A slide runs under two holding-down strips. Each strip's foot stands in a groove and sets the slide's vertical play, which must be 0.05 to 0.1 mm. Machining tolerances and later wear of the slide's liners make the right height different on every machine, by up to 0.2 mm either way. Give the fitter something to set it with.

Measured from the groove's outer wall:
- groove 9 mm wide with a flat floor
- foot 8.9 mm wide and 75 mm long
- two M4 screws through the foot, 5 mm from the wall and 55 mm apart, pulling with about 3 kN each

The nominal space between foot and floor is 0.5 mm. The slide's forces lift the strip, so only the screws press on this part. Two are fitted per machine, 100 a year, plus spares.

The play window is 0.05 mm wide, so the fitter picks from a set: 0.3 to 0.8 mm in steps of 0.05 mm, all with one outline. This one is the nominal 0.5 mm. A thinner one later takes up wear.

Brass shim stock is rolled to thickness, so nothing needs grinding, and it doesn't rust in the groove. Laser cutting makes every thickness from the same drawing without a tool.

The strip runs the foot's whole 75 mm. Washers at the screws would leave the foot hollow between them. Spread over 613 mm², the screws' 6 kN press with 10 N/mm².

Its width of 8.6 mm leaves 0.2 mm to each wall of the groove, so it lies flat. The 4.5 mm holes are 5 mm from the outer wall, which leaves 1.55 mm of brass at the narrower side.

CAD program (CadQuery, mm):

```python
"""Gib shim."""

import cadquery as cq

CLEARANCE = {3: 3.4, 4: 4.5, 5: 5.5, 6: 6.6, 8: 9}
sole_l = 60
slide_front = 19
gib_foot = 9
gib_front = 4
gib_shim_w, gib_shim_t = 8.6, 0.5  # picked from 0.3 to 0.8 in steps of 0.05, for 0.05 to 0.1 of play; a thinner one takes up wear
gib_screw = 5
gib_pitch = 55
gib_back = slide_front + sole_l
gib_l = gib_back - gib_front


def grid(dx, dy, at=(0, 0)):
    """The corners of a rectangle; a pair if one side is 0."""
    return [(at[0] + x, at[1] + y) for x in sorted({-dx / 2, dx / 2}) for y in sorted({-dy / 2, dy / 2})]


result = (
    cq.Workplane("XY")
    .moveTo(gib_foot / 2, 0)
    .rect(gib_shim_w, gib_l)
    .extrude(-gib_shim_t)
    .pushPoints(grid(0, gib_pitch, (gib_screw, 0)))
    .hole(CLEARANCE[4])
)
```
